A toothed belt runs inside the hollow iron arm of a gear shaper's stroke drive. Its tension roller sits on a short lever, and this part holds that lever from the arm's outer face.

- Bore in the arm: 40 mm, running 208 mm from the outer face to the belt room. The part must go in from outside.
- Lever: 17 mm thick and 40 wide, clamped by one M12 x 40 screw. Its seat is square to the bore, 223 mm in from the outer face.
- Roller: its middle lies 40 mm beyond that seat and 80 mm off the bore's axis.
- The lever must swing when its screw is slack, while the part itself stays still.
- Load: the belt's pull is estimated at 535 N, so the roller pushes with at most 1,070 N.
- The outer face is flat for only 36.5 mm below the bore's axis.
- Surroundings: oil mist, 10 to 40 °C.
- Quantity: 20 a year.

The lever's seat is deep inside the arm but must be fitted from outside, so I make a long stud with a flange at its outer end. It is turned from C45 bar.

The shank is 39.97 mm, which slides into the 40 mm bore and gives the lever a seat as wide as itself. It ends 15 mm past the bore, so the roller pulls 55 mm beyond the support. That gives 1,070 N x 55 mm / 6,220 mm³ = 9 MPa, and plain C45 is ample.

The M12 thread in the end is 26 mm deep. The screw uses 23 of that after passing the lever.

At worst the roller twists the stud with 1,070 N x 0.08 m = 86 N m. Three M6 screws on a 64 mm circle through the flange hold it, with 0.9 kN across each. The flange is 82 mm across and 4 thick. A flat 36 mm below the axis keeps it on the arm's flat face.

The part in build123d (millimetres):

```python
"""Tensioner stud. The crank belt's tensioner arm is clamped to its end."""

import math
from build123d import *

PRESS = 0.03
LEAD_IN = 1
EDGE_BREAK = 0.5
RELIEF, CENTRE_HOLE = (2.5, 0.3, 0.6, 15), 4  # DIN 509 E: width, depth, radius, ramp; mouth of a 60 degree centre
ARM_HALF = 263
ROLLER_W = 40
ROLLER_SHOULDER = (30, 3)
LEVER_T = 17
IDLER_FLANGE = (82, 4)
IDLER_FLAT = 36
IDLER_PCD = 64
IDLER_SHANK = 40
PITCH = {3: 0.5, 4: 0.7, 5: 0.8, 6: 1, 8: 1.25, 10: 1.5, 12: 1.75, 14: 2, 16: 2}
CLEAR = {3: 3.4, 4: 4.5, 5: 5.5, 6: 6.6, 8: 9, 10: 11, 12: 13.5, 16: 17.5}
SINK = {3: 6, 4: 8, 5: 10, 6: 11, 8: 14, 10: 18, 12: 20}
CUT = Mode.SUBTRACT
ABOVE, BELOW = (Align.CENTER, Align.CENTER, Align.MIN), (Align.CENTER, Align.CENTER, Align.MAX)
DOWN = Rot(180, 0, 0)


def lift(z):
    return Pos(0, 0, z)


def nose_up(angle):
    return Rot(0, -angle, 0)


def polar(radius, angle):
    return radius * math.cos(math.radians(angle)), radius * math.sin(math.radians(angle))


def about(middle, width):
    return middle - width / 2, middle + width / 2


def size(span):
    return abs(span[1] - span[0])


def bolt_circle(pcd, count, z=0, start=0):
    return [Pos(*polar(pcd / 2, start + 360 * k / count), z) for k in range(count)]


TENSIONER_REACH = LEVER_T + ROLLER_SHOULDER[1] + ROLLER_W / 2
IDLER_SCREWS = bolt_circle(IDLER_PCD, 3, IDLER_FLANGE[1], 90)
TENSIONER_SCREW = lift(LEVER_T)
STUD_SEAT = lift(TENSIONER_REACH - ARM_HALF) * nose_up(180)


def across(axis, span):
    """The sketch plane of a feature that runs along the axis over the span."""
    low, high = sorted(span)
    return {"x": Plane.YZ.offset(low), "y": Plane.XZ.offset(-high), "z": Plane.XY.offset(low)}[axis]


def prism(axis, span, points, radius=0, mode=Mode.ADD):
    plane = across(axis, span)
    with BuildSketch(plane) as outline:
        Polygon(*points, align=None)
        if radius:
            fillet(outline.vertices(), radius)
    extrude(outline.sketch, amount=size(span), dir=plane.z_dir, mode=mode)


def block(x, y, z, radius=0, axis="z", mode=Mode.ADD):
    """A box; its edges along the axis are rounded."""
    span, (a0, a1), (b0, b1) = {"x": (x, y, z), "y": (y, x, z), "z": (z, x, y)}[axis]
    prism(axis, span, [(a0, b0), (a1, b0), (a1, b1), (a0, b1)], radius, mode)


def turned(points, mode=Mode.ADD, rounded=(), radius=0):
    """A profile of (radius, z), revolved about z; some of its corners may be rounded."""
    with BuildSketch(Plane.XZ) as section:
        Polygon(*points, align=None)
        if rounded:
            fillet([section.vertices().sort_by_distance(corner)[0] for corner in rounded], radius)
    revolve(section.sketch, Axis.Z, mode=mode)


def stepped(steps, edge=0, mode=Mode.ADD):
    """A stepped shaft or bore along z, both ends chamfered by edge."""
    rim = [(d / 2, z) for d, *span in steps for z in span]
    (r0, z0), (r1, z1) = rim[0], rim[-1]
    if edge:
        rim = [(r0 - edge, z0), (r0, z0 + edge), *rim[1:-1], (r1, z1 - edge), (r1 - edge, z1)]
    turned([(0, z0), *rim, (0, z1)], mode)


def shouldered(steps, edge=LEAD_IN, ground=()):
    """A turned piece with every outer corner chamfered; the steps that are ground end in a relief at their shoulder."""
    points, roots, (width, depth, radius, ramp) = [], [], RELIEF
    for k, (diameter, *span) in enumerate(steps):
        r = diameter / 2
        for z, inward in zip(span, (1, -1)):
            beside = steps[k - inward][0] if 0 <= k - inward < len(steps) else 0
            cut = EDGE_BREAK if beside else edge
            if beside < diameter - 2 * cut:
                corner = [(r - cut, z), (r, z + inward * cut)]
            elif k in ground and beside > diameter + 2 * radius:
                floor = width - depth / math.tan(math.radians(ramp))
                corner = [(r - depth, z), (r - depth, z + inward * floor), (r, z + inward * width)]
                roots.append(corner[0])
            else:
                corner = [(r, z)]
            points += corner[::inward]
    turned([(0, steps[0][1]), *points, (0, steps[-1][2])], rounded=roots, radius=radius)


def centre_holes(*ends):
    with Locations(*ends):
        Cone(0, CENTRE_HOLE / 2, CENTRE_HOLE / 2 * math.sqrt(3), align=BELOW, mode=CUT)


def drill(places, diameter, depth, align=BELOW):
    with Locations(*places):
        Cylinder(diameter / 2, depth, align=align, mode=CUT)


def tap(places, thread, length):
    """Tapped holes for screws of that length under the head."""
    depth = math.ceil(length + 1.5 * PITCH[thread])
    with BuildPart() as hole:
        stepped([(round(thread - PITCH[thread] + 0.01, 1), -math.ceil(depth + 3 * PITCH[thread]), -depth), (thread, -depth, 0)])
    with Locations(*places):
        add(hole.part, mode=CUT)


def clear(places, thread, depth, sink=0):
    """Clearance holes under the heads, and counterbores over them."""
    drill(places, CLEAR[thread], depth)
    if sink:
        drill(places, SINK[thread], sink, ABOVE)


def flanged_pin(*steps):
    diameter, thickness = IDLER_FLANGE
    shouldered([*steps, (diameter, 0, thickness)], EDGE_BREAK)
    centre_holes(lift(steps[0][1]) * DOWN)
    block(about(0, diameter), (-diameter, -IDLER_FLAT), (0, thickness), mode=CUT)
    clear(IDLER_SCREWS, 6, thickness)


with BuildPart() as stud:
    flanged_pin((IDLER_SHANK - PRESS, STUD_SEAT.position.Z, 0))
    tap([STUD_SEAT * TENSIONER_SCREW], 12, 40)

result = stud.part
```
